In a hand strap tensioner, a threaded plug of 14 mm diameter sets a gap and must not turn in service, yet a user has to be able to free it and lock it again at the next quarter turn. The plug sits in a steel foot 7 mm thick; its underside has crossed slots 2 mm wide that reach 2 mm above the sole, and the foot has a groove 3 mm wide and 2.8 mm deep in line with them, ending in two 1.8 mm through holes at 22 mm centres. Nothing may stand below the sole or above the foot, where strap slides, and the tool is knocked about on dusty docks; 4,000 are needed a year.

A staple does the job without another thread: its back lies across the plug's slot and its legs go up the two holes. I bend it from 1.2 mm spring steel wire and blacken it.

The back's centreline is 1 mm above the sole, so the wire stays 0.4 mm clear of the load. The legs end about 0.8 mm below the strap's surface.

Friction has to hold it, so the legs lean in by 8 degrees. They start 22.2 mm apart and would be 20.8 mm apart at the tips, while the holes let them come no closer than 21.4 mm. The tips therefore pinch the metal between the holes. A user can prise the back out of the groove. The bends have a centreline radius of 1.8 mm, one and a half times the wire.

The model, in CadQuery:

```python
"""Lock wire."""

from math import cos, radians, sin, tan
import cadquery as cq

WIRE_D, WIRE_BEND, WIRE_Z, WIRE_TOP = 1.2, 1.8, 1, 6.2
WIRE_SPAN = 22.2
WIRE_LEAN = 8


def polar(r, angle):
    return cq.Vector(r * cos(radians(angle)), r * sin(radians(angle)))


WIRE_ROOT = cq.Vector(-WIRE_SPAN / 2, WIRE_Z)
WIRE_TIP = WIRE_ROOT + polar(WIRE_TOP - WIRE_Z, 90 - WIRE_LEAN)

# Each bend starts and ends this far from its corner
setback = WIRE_BEND / tan(radians((90 - WIRE_LEAN) / 2))
bend = WIRE_ROOT + polar(setback, 90 - WIRE_LEAN)

path = (
    cq.Workplane("XZ")
    .moveTo(WIRE_TIP.x, WIRE_TIP.y)
    .lineTo(bend.x, bend.y)
    .tangentArcPoint((WIRE_ROOT.x + setback, WIRE_Z), relative=False)
    .lineTo(-WIRE_ROOT.x - setback, WIRE_Z)
    .tangentArcPoint((-bend.x, bend.y), relative=False)
    .lineTo(-WIRE_TIP.x, WIRE_TIP.y)
)

down = WIRE_ROOT - WIRE_TIP
result = (
    cq.Workplane(
        cq.Plane(
            origin=(WIRE_TIP.x, 0, WIRE_TIP.y),
            xDir=(0, 1, 0),
            normal=(down.x, 0, down.y),
        )
    )
    .circle(WIRE_D / 2)
    .sweep(path)
)
```
